The tub is the sealed lower chassis of a 20 kg robotic mower. Drive, castors, cutter and battery mount on it. Datum: ground under the rear axle, x forward, mm.

- Lid: meets it at z=150 on a 4 mm sealing cord.
- Axle clamps, from below: 64 × 34 at (0,±155), seat z=121, four 4.8 screws at ±24, ±10.
- Castor stems at (362,±154): bearings 22 × 7, undersides z=108 and 135.
- Cutter bellows: bore 128, axis (175,0), top z=147.
- Lift plate: underside z=155, screws (61,±36), (115,±68).
- Battery: 80 × 170 × 50 at x=300, strapped at (300,±101), z=132.
- Circuit boards at z=128, only the cutter lift's home sensor board, at (78,-84), at z=150.4; charge studs (348,±25).
- Cables, through sealing grommets in the floor: 20 mm holes at (-56,±112) for the hub motors, a 12 mm hole at (335,98) for the front lamp.
- Hub motors: 156 across about z=111, beginning at y=±193, with a 35 mm boss in the middle to y=±182.

One wheel may carry 196 N, one castor 85 N. It is hosed from below. 4,000 a year.

One moulding in glass-filled polypropylene gives a stiff, watertight box with every boss in place. The walls and floor are 3 mm.

The loads enter at the axles, the castors and the cutter. Ribs 24 mm high run across the floor and link the clamp seats to the cutter's well. The well's collar stands 27 mm above the inside floor and seats the bellows.

The clamps lie in 4 mm recesses. Their screws enter blind bosses from below, so none of these holes opens into the box.

The castor towers stand on ribbed outriggers outside the seal, so a worn bearing lets no water in. Small crush ribs in the bores grip the bearings.

The rim has a groove 3 mm deep, which squeezes the 4 mm cord by a quarter. Sixteen screw bosses stand outside it. Low ribs ahead of the battery and behind it stop it sliding.

The part in build123d (millimetres):

```python
"""Tub."""

import math
from build123d import *

WALL = 3
DRAFT = math.tan(math.radians(1))
ROOT = 1.2
AXLE_Z = 111
CASTOR = (362, 154)  # swivel axis
SPINDLE_X = 175
PILOT = 3.3
BOSS = 8.6
SMALL_PILOT = 2.3
SMALL_BOSS = 6.4


def sides(*points):
    """Each point on the right and on the left."""
    return [(p[0], side * p[1], *p[2:]) for p in points for side in (-1, 1)]


def closed(half):
    """A whole plan outline, anticlockwise, from its left half given from tail to nose."""
    return (*((p[0], -p[1], *p[2:]) for p in half), *half[::-1])


def oblong(x, y, length, width, r=0):
    return tuple((x + a * length / 2, y + b * width / 2, r) for a, b in ((-1, -1), (1, -1), (1, 1), (-1, 1)))


def polar(r, angle):
    return r * math.cos(math.radians(angle)), r * math.sin(math.radians(angle))


def circle_of(r, count, start=0):
    return [polar(r, start + 360 * k / count) for k in range(count)]


def outline(points, grow=0.0):
    """A closed line through corners (u, v) or (u, v, radius), moved outward by grow."""
    corners = [Vector(p[0], p[1]) for p in points]
    hand = math.copysign(1, sum(a.cross(b).Z for a, b in zip(corners, corners[1:] + corners[:1])))
    ends = []
    for k, c in enumerate(corners):
        a, b = (c - corners[k - 1]).normalized(), (corners[(k + 1) % len(corners)] - c).normalized()
        turn = math.atan2(a.cross(b).Z, a.dot(b))
        c += Vector(a.Y + b.Y, -a.X - b.X) * (hand * grow / (1 + a.dot(b)))
        r = max(points[k][2] + grow * hand * math.copysign(1, turn), 0.2) if len(points[k]) > 2 and points[k][2] else 0
        reach = r * abs(math.tan(turn / 2))
        ends.append((c - a * reach, c + (b - a).normalized() * (r / math.cos(turn / 2) - r), c + b * reach) if r else (c,))
    edges = []
    for end, following in zip(ends, ends[1:] + ends[:1]):
        edges += [Edge.make_three_point_arc(*end)] if len(end) > 1 else []
        edges.append(Edge.make_line(end[-1], following[0]))
    return Wire(edges)


def drafted(points, z0, z1, grow0=0.0, grow1=None, plane=Plane.XY):
    """An outline raised from z0 to z1; unless told otherwise it narrows by one degree a side."""
    grow1 = grow0 - abs(z1 - z0) * DRAFT if grow1 is None else grow1
    if grow0 == grow1:
        return Solid.extrude(plane.offset(z0) * Face(outline(points, grow0)), plane.z_dir * (z1 - z0))
    return Solid.make_loft([plane.offset(z) * outline(points, grow) for z, grow in ((z0, grow0), (z1, grow1))], ruled=True)


def peg(at, z0, z1, d0, d1=None, plane=Plane.XY):
    """A boss, pin or hole from z0 to z1; unless told otherwise it narrows by one degree a side."""
    d1 = d0 - 2 * abs(z1 - z0) * DRAFT if d1 is None else d1
    base = Plane(plane.from_local_coords((at[0], at[1], z0)), x_dir=plane.x_dir, z_dir=plane.z_dir * math.copysign(1, z1 - z0))
    return Solid.make_cylinder(d0 / 2, abs(z1 - z0), base) if d0 == d1 else Solid.make_cone(d0 / 2, d1 / 2, abs(z1 - z0), base)


def bore(at, z0, z1, d, plane=Plane.XY):
    return peg(at, z0, z1, d, d, plane)


def boss(at, face, root, d=BOSS, plane=Plane.XY):
    """A screw boss, d across at its face and thicker toward its root."""
    return peg(at, face, root, d, d + abs(root - face) * DRAFT * 1.2, plane)


def pilot(at, face, root, d=PILOT, plane=Plane.XY):
    """Its cored hole."""
    return peg(at, face, root, d, d - abs(root - face) * DRAFT * 1.05, plane)


def rib(a, b, root, tip, thick=2.2):
    """A rib from a to b in plan, standing on z = root."""
    way, lean = Vector(*b) - Vector(*a), abs(tip - root) * DRAFT * 0.6
    base = Plane((*a, root), x_dir=way, z_dir=way.cross(Vector(0, 0, tip - root)))
    return Solid.make_wedge(way.length, abs(tip - root), thick, lean, lean, way.length - lean, thick - lean, base.offset(-thick / 2))


def rounded_off(solid, end, radius):
    """A body with the edge round its lowest (0) or highest (-1) face rounded."""
    return solid.fillet(radius, solid.faces().sort_by(Axis.Z)[end].edges())


def inside_corners(piece):
    """The edges in which two faces of a piece meet in a sharp inside corner."""
    flanks = {}
    for face in piece.faces():
        for edge in face.edges():
            flanks.setdefault(edge, []).append((edge, face))
    pairs = [pair for pair in flanks.values() if len(pair) == 2]
    return ShapeList(edge for (edge, a), (_edge, b) in pairs if a.normal_at(edge @ 0.5).cross(b.normal_at(edge @ 0.5)).dot(edge % 0.5) < -0.3)


def turned(points):
    """A round piece from half of its section, (radius, z)."""
    with BuildPart() as piece:
        revolve(section(points), Axis.Z)
    return piece.part


def section(points):
    """Half of a round piece's section, (radius, z), ready to revolve about z."""
    return Plane.XZ * Face(outline(points))


TUB = closed(((-158, 175, 32), (205, 175, 120), (290, 130, 80), (372, 130, 26)))  # inside the rim
FLOOR_Z, RIM_Z = AXLE_Z + 6, 150
RIM_WIDTH = 10.5
CORD_AT = 5.5
LUG_OUT = 13.5
LID_LUGS = ((-158, 50, 180), (-158, 135, 180), (-84, 175, 90), (84, 175, 90), (166, 175, 90), (250, 151, 62), (318, 130, 90), (372, 66, 0))  # on the rim, and the way out
GATE_TAB = oblong(LID_LUGS[3][0], LID_LUGS[3][1] + LUG_OUT + 1, 9, 11, 1)  # the melt enters tub and lid here
LID_SCREWS = sides(*((x + polar(LUG_OUT, a)[0], y + polar(LUG_OUT, a)[1]) for x, y, a in LID_LUGS))
BAY_X = 300
BATTERY = (80, 170, 50)
BAY_STOP, BAY_STOP_Y, BAY_STOP_Z = BATTERY[0] / 2 + 1.4, (38, 70), 136  # ribs ahead of it and behind it
STRAP_Y = 101
STRAP_FOOT_Z = 132
BEAM_TOP, BEAM_X = 144, (-38, 46.5, 150)  # deep ribs that carry the floor from the axles to the cutter
COLLAR_R, COLLAR_TOP = 64, 147  # the well that the cutter rises into
CLAMP_Y, CLAMP = 155, (64, 34, 4)
CLAMP_Z, RECESS = FLOOR_Z + CLAMP[2], (66, 132)  # each axle clamp lies in a recess of the floor: its length, and the y where it begins
CLAMP_HOLES = [(x, y) for x in (-24, 24) for y in (-10, 10)]
CLAMP_SCREWS = [(x, side * CLAMP_Y + y) for side in (-1, 1) for x, y in CLAMP_HOLES]
TOWER_Z = (108, 135)  # undersides of each castor's two bearings
GROMMET_HOLE, MOTOR_HOLE = 12, 20  # each grommet rides on its lead, and is pushed in from outside once the plugs have passed the bare hole
MOTOR_GROMMETS, LAMP_GROMMET = sides((-56, 112)), (335, 98)
BOARD, BOARD_Z = 1.6, 128
MAIN_AT = (4, 0)
MAIN_HOLES = [(x, y) for x in (-31, 31) for y in (-80, 0, 80)]
DRIVERS_AT = ((95, -132), (95, 132), (200, -110))
DRIVER_HOLES = [(x, y) for x in (-37, 37) for y in (-32, 32)]
SENSOR_SPAN = 21
COMPUTER_AT = (-88, 0)
COMPUTER_HOLES = [(x, y) for x in (-32, 32) for y in (-48, 48)]
CONTACT_Y = 25
CONTACT_STUD, CONTACT_SCREW, CONTACT_RING = 348, 362, (4, 1.5)  # an M4 stud, clinched into each contact, takes the current through the floor and an O-ring
TERMINAL_PAD_Z = FLOOR_Z + 5
RING_GROOVE = 1.15
LIFT_PLATE_Z = 155
LIFT_PLATE_SCREWS = sides((61, 36), (115, 68))
HOME_AT, HOME_Z = (78, -84), 152


def on(at, offsets):
    return [(at[0] + x, at[1] + y) for x, y in offsets]


def sensor_screws(at, angle=0):
    return on(at, circle_of(SENSOR_SPAN, 2, angle))


def blind(at, face, end, d=BOSS, hole=PILOT):
    """A boss inside a sealed wall, and the blind hole that runs into it from outside."""
    way = math.copysign(1, end - face)
    return boss(at, end + way * 2.4, face + way, d), pilot(at, face, end, hole)


def crush_ribs(at, z0, z1):
    """Eight ribs in a drafted bore, which grip a 608 bearing."""
    return [bore(p, z0, z1, 2) for p in on(at, circle_of(11.96, 8, 22.5))]


inside, spindle = FLOOR_Z + WALL, (SPINDLE_X, 0)
sealed = [blind(p, CLAMP_Z, CLAMP_Z + 17, 10, 3.8) for p in CLAMP_SCREWS] + [blind(p, FLOOR_Z, FLOOR_Z + 10, SMALL_BOSS, SMALL_PILOT) for p in sides((CONTACT_SCREW, CONTACT_Y))]
(rear, middle, front), wall = BEAM_X, TUB[-1][1] + 1
beams = [((x, -wall), (x, wall)) for x in (rear, middle)]
beams += [((a, s * b), (c, s * d)) for s in (-1, 1) for a, b, c, d in ((front, 60, front, wall), (rear, 97, middle, 97), (middle, 68, front, 68), (middle, 36, 121, 36), (-24, 97, -24, wall), (24, 97, 24, wall))]
small = [(p, BOARD_Z) for p in on(MAIN_AT, MAIN_HOLES) + on(COMPUTER_AT, COMPUTER_HOLES) + [p for at in DRIVERS_AT for p in on(at, DRIVER_HOLES)]] + [(p, HOME_Z - BOARD) for p in sensor_screws(HOME_AT)]
large = [(p, LIFT_PLATE_Z) for p in LIFT_PLATE_SCREWS] + [(p, STRAP_FOOT_Z) for p in sides((BAY_X, STRAP_Y))]
studs, (long, begin), stops = sides((CONTACT_STUD, CONTACT_Y)), RECESS, (BAY_X - BAY_STOP, BAY_X + BAY_STOP)
with BuildPart() as tub:
    add(rounded_off(drafted(TUB, RIM_Z - 5, FLOOR_Z, WALL), 0, 5))
    add(drafted(TUB, RIM_Z, RIM_Z - 6, RIM_WIDTH))
    add([peg(p, RIM_Z, RIM_Z - 14, BOSS + 0.4) for p in LID_SCREWS])
    add([rib((x, side * y), (x + polar(LUG_OUT, a)[0], side * (y + polar(LUG_OUT, a)[1])), RIM_Z - 1, RIM_Z - 12) for x, y, a in LID_LUGS for side in (-1, 1)])
    for x, y in sides(CASTOR):  # outriggers
        s = math.copysign(1, y)
        add(drafted(((x - 34, s * 128), (x - 9, y + s * 4), (x + 11, y + s * 4), (x + 16, s * 112)), RIM_Z, RIM_Z - 6))
        add(peg((x, y), RIM_Z, TOWER_Z[0], 29, 27.6))
        add([rib((x - 7, y - s * 6), (x - 22, s * 131), RIM_Z - 1, FLOOR_Z + 7, 2.8), rib((x + 6, y - s * 6), (x + 2, s * 121), RIM_Z - 1, FLOOR_Z + 7, 2.8)])
    fillet(inside_corners(tub), ROOT)
    add(rounded_off(drafted(TUB, RIM_Z + 1, inside, 0.1), 0, 2), mode=Mode.SUBTRACT)
    add(peg(spindle, inside - 1, COLLAR_TOP, 2 * COLLAR_R + 7, 2 * COLLAR_R + 6))
    add([rib(a, b, inside - 1, BEAM_TOP, 2.4) for a, b in beams])
    add([rib((a, y), (b, y), inside - 1, inside + 4) for y in (-46, 46) for a, b in ((222, stops[0]), (stops[1], TUB[3][0] + 1))] + [rib((-120, -wall), (-120, wall), inside - 1, inside + 4)])
    add([rib((x, s * BAY_STOP_Y[0]), (x, s * BAY_STOP_Y[1]), inside - 1, BAY_STOP_Z) for x in stops for s in (-1, 1)])
    add([b for b, _hole in sealed] + [boss(p, TERMINAL_PAD_Z, inside - 1, 12) for p in studs])
    add([drafted(((rear, s * (begin - WALL)), (long / 2 + WALL, s * (begin - WALL), 4), (long / 2 + WALL, s * wall), (rear, s * wall)), inside - 1, CLAMP_Z + WALL, 0.3) for s in (-1, 1)])
    add([boss(p, z, inside - 1, SMALL_BOSS) for p, z in small] + [boss(p, z, inside - 1) for p, z in large])
    fillet(inside_corners(tub), ROOT)
    add(drafted(GATE_TAB, RIM_Z, RIM_Z - 4))
    add(rounded_off(drafted(TUB, RIM_Z, RIM_Z - 3, CORD_AT + 2.55) - drafted(TUB, RIM_Z + 1, RIM_Z - 4, CORD_AT - 2.58, CORD_AT - 2.48), 0, 0.8), mode=Mode.SUBTRACT)  # groove of the cord seal
    add([rounded_off(drafted(oblong(*p, long, 60, 2), FLOOR_Z, CLAMP_Z, 0.3), -1, 1) for p in sides((0, begin + 30))], mode=Mode.SUBTRACT)
    add([bore(p, FLOOR_Z, z, d) for p in studs for z, d in ((TERMINAL_PAD_Z, 4.5), (FLOOR_Z + RING_GROOVE, CONTACT_RING[0] + 4))], mode=Mode.SUBTRACT)
    add([hole for _b, hole in sealed], mode=Mode.SUBTRACT)
    add([pilot(p, z, max(inside - 0.6, z - 24), SMALL_PILOT) for p, z in small] + [pilot(p, z, inside + 1) for p, z in large], mode=Mode.SUBTRACT)
    add([pilot(p, RIM_Z, RIM_Z - 11.8) for p in LID_SCREWS], mode=Mode.SUBTRACT)
    add(peg(spindle, FLOOR_Z, COLLAR_TOP, 2 * COLLAR_R + 1, 2 * COLLAR_R), mode=Mode.SUBTRACT)
    add([bore(p, FLOOR_Z, inside + 1, d) for places, d in ((MOTOR_GROMMETS, MOTOR_HOLE), ([LAMP_GROMMET], GROMMET_HOLE)) for p in places], mode=Mode.SUBTRACT)
    low, high = TOWER_Z
    seats = turned(((0, low), (11.25, low), (11.15, low + 7), (9.6, low + 7), (9.8, high), (11.06, high), (11.2, RIM_Z), (0, RIM_Z)))
    add([Pos(*p) * seats for p in sides(CASTOR)], mode=Mode.SUBTRACT)
    add([one for p in sides(CASTOR) for z in (low + 0.3, high) for one in crush_ribs(p, z, z + 6.7)])

result = tub.part
```
